The neck of a 2600 ml silicone cartridge plugs into this piece at the bottom of a pressure tank, and the glue leaves through it sideways. One per tank, 300 a year.

Datum: the trolley's deck, on the tank's axis; z up. The tank's steel floor, 9.53 mm thick with a 40.3 mm hole, has its underside at z 32; the joint there must be permanent and airtight. The cartridge stands on the floor. Its neck, 25 mm across, reaches down to z 31.3 and must press a flat ring, 25.6 mm across and 4 mm thick, by 0.7 mm. A G1/2 pipe leaves at 120 degrees, its axis at z 15.5. The deck offers three M6 screws from below, 17 mm from the axis, at 30, 210 and 300 degrees.

Glue and air reach 7 bar. Some silicones give off acetic acid.

Acid from the silicone rules out plain steel in the glue's way, and the piece must weld to the tank's floor, so I take 304 stainless. It is round apart from its threads and is turned from bar.

A 50 mm body carries the floor on its shoulder at z 32, and a 40 mm spigot fills the floor's hole up to the top face. The weld is a 4 mm fillet from below, all round the body in the corner under the floor. On the top face a bead would hold the cartridge up, and one 0.7 mm high would take all the squeeze off the ring. The neck's bore is 26 mm, with a 3 mm chamfer to lead the cartridge in. Its bottom is at z 28, so the 4 mm ring stands at 32 and the neck presses it by 0.7.

A 16 mm passage goes on down and meets the side outlet. The G1/2 thread leaves 5 mm of metal below it. The three M6 holes are blind, so nothing leaks to the deck; they keep clear of passage and outlet. Outlet and screw holes are tapped after welding, which would distort the threads.

The part in build123d (millimetres):

```python
"""Cartridge seat."""

import math
from collections import namedtuple
from build123d import *

SLAB = 9.53
COARSE = {3: 0.5, 4: 0.7, 5: 0.8, 6: 1.0, 8: 1.25, 10: 1.5, 12: 1.75}
G12 = (20.955, 1.814)
SEAT_D, SEAT_H, SEAT_SPIGOT, NECK_BORE, NECK_Z, PASSAGE_D = 50, 32, 40, 26, 28, 16
SEAT_SCREW_R = 17
OUTLET_Z = 15.5
OUTLET_TURN = 120
NECK_LEAD = 3
UP = (0, 0, 1)
DOWN = (0, 0, -1)
CUT = Mode.SUBTRACT
Holes = namedtuple("Holes", "spots way d depth pitch blind head sink ream runout", defaults=(0, False, None, 0, False, 2))


def tapped(spots, way, size, depth, blind=False, runout=2):
    """Tapped holes; size is a metric coarse thread or (diameter, pitch). A blind one is drilled so many pitches deeper."""
    d, pitch = size if isinstance(size, tuple) else (size, COARSE[size])
    return Holes(spots, way, d, depth, pitch, blind, runout=runout)


def core_drill(holes):
    """Diameter and full depth of the drill for these holes."""
    if holes.ream:
        return round(holes.d - (0.5 if holes.d > 13 else 0.2), 1), holes.depth + 0.5 * holes.blind
    d = holes.d - holes.pitch
    return round(d * 2) / 2 if holes.pitch and d > 13 else round(d + 0.001, 1), holes.depth + holes.runout * holes.pitch * holes.blind


def drill(*tables):
    """Cuts tables of holes into the part being built."""
    for holes in (h for table in tables for h in table.values()):
        r = holes.d / 2
        if holes.head:
            rim = [(holes.head[0] / 2, 0), (holes.head[0] / 2, holes.head[1]), (r, holes.head[1])]
        else:
            rim = [(holes.sink / 2, 0), (r, holes.sink / 2 - r)] if holes.sink else [(r, 0)]
        end = [(r, holes.depth), (0, holes.depth)]
        if holes.blind:
            core, deep = core_drill(holes)
            step = [(r, holes.depth), (core / 2, holes.depth)] if holes.pitch or holes.ream else []
            end = [*step, (core / 2, deep), (0, deep + 0.3 * core)]
        tool = Solid.revolve(half_section([(0, 0), *rim, *end]), 360, Axis.Z)
        with Locations(*[facing(spot, holes.way) for spot in holes.spots]):
            add(tool, mode=CUT)


def facing(at, way, x=None):
    return Plane(origin=at, x_dir=x, z_dir=way).location


def half_section(profile):
    return Face(Wire.make_polygon([(r, 0, z) for r, z in profile]))


def turned(profile, mode=Mode.ADD):
    """Revolves (radius, z) points about z."""
    revolve(half_section(profile), Axis.Z, mode=mode)


def level(spots, z):
    return [(x, y, z) for x, y in spots]


def polar(r, degrees):
    return r * math.cos(math.radians(degrees)), r * math.sin(math.radians(degrees))


SEAT_SCREWS = [polar(SEAT_SCREW_R, OUTLET_TURN + a) for a in (90, 180, 270)]
OUTLET_IN = (*polar(-1, OUTLET_TURN), 0)
PASSAGE_Z = 11
SEAT_HOLES = dict(
    outlet=tapped([(*polar(SEAT_D / 2, OUTLET_TURN), OUTLET_Z)], OUTLET_IN, G12, 16, blind=True),
    deck=tapped(level(SEAT_SCREWS, 0), UP, 6, 13, blind=True))

top = SEAT_H + SLAB
with BuildPart() as part:
    turned([(0, 0), (SEAT_D / 2, 0), (SEAT_D / 2, SEAT_H), (SEAT_SPIGOT / 2, SEAT_H), (SEAT_SPIGOT / 2, top - 0.5), (SEAT_SPIGOT / 2 - 0.5, top),
            (NECK_BORE / 2 + NECK_LEAD, top), (NECK_BORE / 2, top - NECK_LEAD), (NECK_BORE / 2, NECK_Z), (0, NECK_Z)])
    drill(dict(passage=Holes([(0, 0, NECK_Z)], DOWN, PASSAGE_D, NECK_Z - PASSAGE_Z, blind=True)), SEAT_HOLES)

result = part.part
```
